This arm joins a castor beam to its rear pivot under a driverless carrier, one on each side. Datum: pivot centre; u forward, w up, in mm, with the beam level.

- Pivot: spherical bearing with an outer ring of 19, 6 wide, to be held in the arm.
- Beam: plate 12 thick, top at w 47, from u 212 forward to u 311. A spring seat of 40 diameter stands on it at u 289, its centre 13 outboard of the arm's middle.
- The frame swings 2.9 degrees up. It must stop at 3 degrees down, on a steel floor plate whose top is at w −27 and which reaches u 169.
- The castor swivels at u 252. Its wheel, 75 in diameter, sweeps a radius of 61.5 at axle height, w −27.5, and its top is at w 10.
- A motor passes overhead at w 90.
- Load at the pivot: 420 N up or down, 600 N fore and aft.
- Dry indoor floors. 240 a year.

Beam and pivot lie at different heights with a castor wheel between them, so the arm is a cranked flat plate: 8 mm S235, laser-cut and welded to the beam. It lies on the beam's top for 51 mm and hooks down behind its rear edge, which gives weld on two faces. The top edge, at w 69, rises 13 mm at full swing and still passes under the motor.

Behind the beam the lower edge slopes down past the wheel to a heel. The heel is cut 3 degrees off level, so it lies flat on the floor plate when the castors hang free. No separate stop is needed.

The bearing ring is pressed into a bore of 18.98 with a lead-in, in an eye 34 high.

Bending is greatest at the beam's rear edge: 420 N x 212 mm + 600 N x 47 mm = 117 N m on a section 44 high, 45 N/mm².

The part in CadQuery (millimetres):

```python
"""Castor arm. Welded on the beam. Its heel lies flat on a floor plate when the castors hang free.
x runs to the rear, y up from the floor and z through the plate. The pivot is at x 385, y 65, so u = 385 - x and w = y - 65."""

import math
import cadquery as cq

PLATE_T, BASE_Z = 8, 30  # thickness of the arm and of the floor plate, and height of the floor plate's underside
CASTOR_H = 100
BEAM_T = 12
BEAM_BACK = 173
BEAM_TOP = CASTOR_H + BEAM_T
PIVOT_Y = 385
PIVOT_Z = 65
PIVOT_EYE = 17
PIVOT_SEAT = 18.98
SWING_ARM_NOSE = 122
SWING_ARM_TOP = 134
HEEL_YS = (226, 250)
SWING_DOWN = 3
EASE = 0.5
SIDES = (-1, 1)


def outline(*corners):
    """A plate through corners (x, y) or (x, y, radius)."""
    plate = cq.Workplane("XY").polyline([c[:2] for c in corners]).close().extrude(PLATE_T)
    for x, y, radius in [c for c in corners if len(c) > 2]:
        corner = cq.selectors.NearestToPointSelector((x, y, PLATE_T / 2))
        plate = plate.edges("|Z").edges(corner).fillet(radius)
    return plate


def swing(x, y):
    """The point (x, y) turned about the pivot by SWING_DOWN."""
    a = math.radians(-SWING_DOWN)
    dx, dy = x - PIVOT_Y, y - PIVOT_Z
    return (PIVOT_Y + dx * math.cos(a) - dy * math.sin(a), PIVOT_Z + dx * math.sin(a) + dy * math.cos(a))


heel = [swing(y, BASE_Z + PLATE_T) for y in HEEL_YS]
arm = outline((SWING_ARM_NOSE, BEAM_TOP), (BEAM_BACK, BEAM_TOP), (BEAM_BACK, CASTOR_H - 10), *heel,
              *[(PIVOT_Y + PIVOT_EYE, PIVOT_Z + s * PIVOT_EYE, 14) for s in SIDES], (HEEL_YS[1] + 10, CASTOR_H - 10, 60),
              (BEAM_BACK + 15, SWING_ARM_TOP, 30), (SWING_ARM_NOSE, SWING_ARM_TOP, 12))
arm = (
    arm.faces(">Z")
    .workplane(origin=(PIVOT_Y, PIVOT_Z, PLATE_T))
    .cskHole(PIVOT_SEAT, PIVOT_SEAT + 2 * EASE, 90)
)

result = arm
```
